Two leads leave a robot joint through a rubber bush, and this part holds the bush to the housing. Datum: z rearward along the joint's axis, x outward to the cable side. The housing is a 58 mm barrel. A lid lies on top at z 56, with M2 screws at x 30.5, y ±14 that reach 5 mm below it. A plate inside the barrel has one M2.5 thread, pointing along x at z 37.5, its mouth at x 26.5; the barrel has a clear hole there. The bush is 23 mm wide, reaches x 33.5 and fills z 41.3 to 56. The leads, 7 mm thick, run at y ±6.5 through x 29.5, z 47 and slant 40° forward of straight out. Someone may pull on either with 30 N. Stay within 42 mm of the axis and behind z 22.5. Splashes and dust reach it. 500 a year.

Most of this block is a box round the bush: 34 mm wide, out to x 35, from z 40 to 56. That leaves 1.5 mm of wall outside the bush and 1.3 mm ahead of it. The sides are 5.5 mm thick because the two M2 threads run down them. Its corners reach 37.9 mm from the axis.

The back is a saddle on the barrel. An 8 mm wide foot runs forward to z 34.5 and takes one M2.5 screw through the barrel into the plate. So the block holds by itself while the lid is off, and the leads can be plugged in.

The lead holes are 7.5 mm and follow the 40° slant, with 0.25 mm round each jacket.

It is milled from 6061, since the saddle, pocket and slanted holes need no mould or die that way. It is tumbled so that no edge cuts a jacket, then black anodised.

The model, in build123d:

```python
"""Cable block."""

from build123d import *

EDGE = 0.5
LEAD = 0.3
CLEAR_M25 = 2.7
CORE_M2 = 1.6
BODY_D = 58
BODY_END = 56
BAY_D = 53
PLATE_FRONT = 35
PLATE_BACK = 40
PLATE_SCREW_Z = (PLATE_FRONT + PLATE_BACK) / 2
CORNER_R = 2.5
BLOCK_W = 34
BLOCK_OUT = 35
BLOCK_R = 3
BLOCK_FRONT = 40
BLOCK_SCREWS = [(30.5, 14), (30.5, -14)]
SADDLE_LAND, BLOCK_TAP = 24.5, 6.5
FOOT_W = 8
FOOT_OUT = 32
FOOT_FRONT = 34.5
LEAD_Y = 6.5
LEAD_SLANT = 40
LEAD_END_X = 29.5
LEAD_END_Z = 47
BUSH_W = 23
BUSH_OUT = 33.5
BUSH_FRONT = 41.3
LEAD_HOLE = 7.5


def radial(angle, radius):
    """The place of a plate screw, its z pointing outward."""
    return Rot(0, 0, angle) * Pos(radius, 0, PLATE_SCREW_Z) * Rot(0, 90, 0)


def lead_end(side):
    """Where a lead's jacket ends, its z pointing out along the lead."""
    return Pos(LEAD_END_X, side * LEAD_Y, LEAD_END_Z) * Rot(0, 90 + LEAD_SLANT, 0)


def on_barrel(out, width, radius, barrel=BODY_D):
    """The outline of something that stands on the barrel."""
    with BuildSketch() as outline:
        RectangleRounded(out, width, radius, align=(Align.MIN, Align.CENTER))
        Circle(barrel / 2, mode=Mode.SUBTRACT)
        Rectangle(2 * SADDLE_LAND, BODY_D, mode=Mode.SUBTRACT)
    return outline.sketch


with BuildPart() as block:
    extrude(Pos(0, 0, BLOCK_FRONT) * on_barrel(BLOCK_OUT, BLOCK_W, BLOCK_R), BODY_END - BLOCK_FRONT)
    for end, size in ((0, EDGE), (-1, LEAD)):
        chamfer([e for e in block.edges().group_by(Axis.Z)[end] if e.center().X > BODY_D / 2 + 1 or abs(e.center().Y) > BLOCK_W / 2 - 0.01], size)
    extrude(Pos(0, 0, FOOT_FRONT) * on_barrel(FOOT_OUT, FOOT_W, 1), BLOCK_FRONT - FOOT_FRONT)
    extrude(Pos(0, 0, BUSH_FRONT) * on_barrel(BUSH_OUT, BUSH_W, CORNER_R, BAY_D), BODY_END - BUSH_FRONT, mode=Mode.SUBTRACT)
    with Locations(*[(x, y, BODY_END) for x, y in BLOCK_SCREWS]):
        CounterBoreHole(CORE_M2 / 2, 2 / 2, BLOCK_TAP, BODY_END - BLOCK_FRONT)
    with Locations(radial(0, FOOT_OUT)):
        Hole(CLEAR_M25 / 2, FOOT_OUT - SADDLE_LAND)
    with Locations(*[lead_end(side) * Rot(180, 0, 0) for side in (1, -1)]):
        Hole(LEAD_HOLE / 2, BLOCK_W)

result = block.part
```
